A hand-set steering pin turns in the narrow wooden nose of a toy car. This part is its bearing and also ends its swing. Heights are from the wood's flat underside, on the pin's axis.

- Pin: journal 3.45 mm, retained by a clip whose lower face is at +7.0; below the wood the pin is 6 mm thick.
- A rubber ring, 3.5 bore x 1.5 cord, presses up at height 0 with about 20 N, and needs a flat face.
- Front axle tube: 3.5 mm diameter, 34 long, crossing the pin's axis at -3.75. It must stop 40 degrees either side of square to the car.
- Nose: 12 mm wide, at least 10 high here, grain along the car. It splits easily.
- Load: up to 840 N mm of sideways tilt from the pin.
- Handled by children: no lead.
- 2,000 a year.

The part needs a round bearing and two stops that sit square to the car. I turn it from lead-free C260 brass, ream the 3.5 mm bore, then mill the flange and stops in one holding.

The barrel is 6.5 mm in diameter and ends at +7, where the clip runs on it. Its wall is 1.5 mm, and the wood keeps about 2.7 mm on each side. A press fit would split that, so the barrel is knurled and glued.

The flange, 11 x 8 x 1.5, lies in a pocket in the wood. Being oblong, it can only go in square, and that sets the stops.

The stops are what remains of a skirt under the flange after three 3.5 mm slots, at -40, 0 and +40 degrees, clear the tube's swing. The skirt is 4 mm deep, just past the tube's centre line at 3.75, so the tube meets it at its full width. Its 7.4 mm bore clears the pin and the rubber ring.

The model, in CadQuery:

```python
"""Pivot bush. Knurled outside and reamed for the kingpin. The stops are what the front tube's swing leaves of a skirt under the flange."""

import cadquery as cq

LEAD_IN = 0.3  # on the barrel's top end, which goes into the wood first
LOCK = 40  # each way from straight; the tyres are then still 2 clear of the wood
TUBE_D = 3.5
BORE_CHAMFER = 0.15
BUSH_BORE, BUSH_D, BUSH_L = 3.5, 6.5, 7
FLANGE_L = 11
FLANGE_W = 8
FLANGE_R = 3
FLANGE_T = 1.5
STOP_BORE, STOP_H = 7.4, 4


def flange_outline(play=0):
    """The pivot bush's flange, or with play its pocket in the nose."""
    return (
        cq.Sketch()
        .rect(FLANGE_L + 2 * play, FLANGE_W + 2 * play)
        .vertices()
        .fillet(FLANGE_R + play)
        .reset()
    )


flange = cq.Workplane("XY").placeSketch(flange_outline()).extrude(FLANGE_T)

st_outline = flange_outline().circle(STOP_BORE / 2, mode="s")
for angle in (-LOCK, 0, LOCK):
    stop_outline = st_outline.rect(TUBE_D, 2 * FLANGE_L, angle=angle, mode="s")
stops = cq.Workplane("XY").placeSketch(stop_outline).extrude(-STOP_H)

barrel = (
    cq.Workplane("XY")
    .circle(BUSH_D / 2)
    .extrude(BUSH_L)
    .faces(">Z")
    .edges()
    .chamfer(LEAD_IN)
)

bush = (
    flange.union(stops)
    .union(barrel)
    .copyWorkplane(cq.Workplane("YX"))
    .pushPoints([(0, 0)])
    .cskHole(BUSH_BORE, BUSH_BORE + 2 * BORE_CHAMFER, 90, depth=BUSH_L)
)

result = bush
```
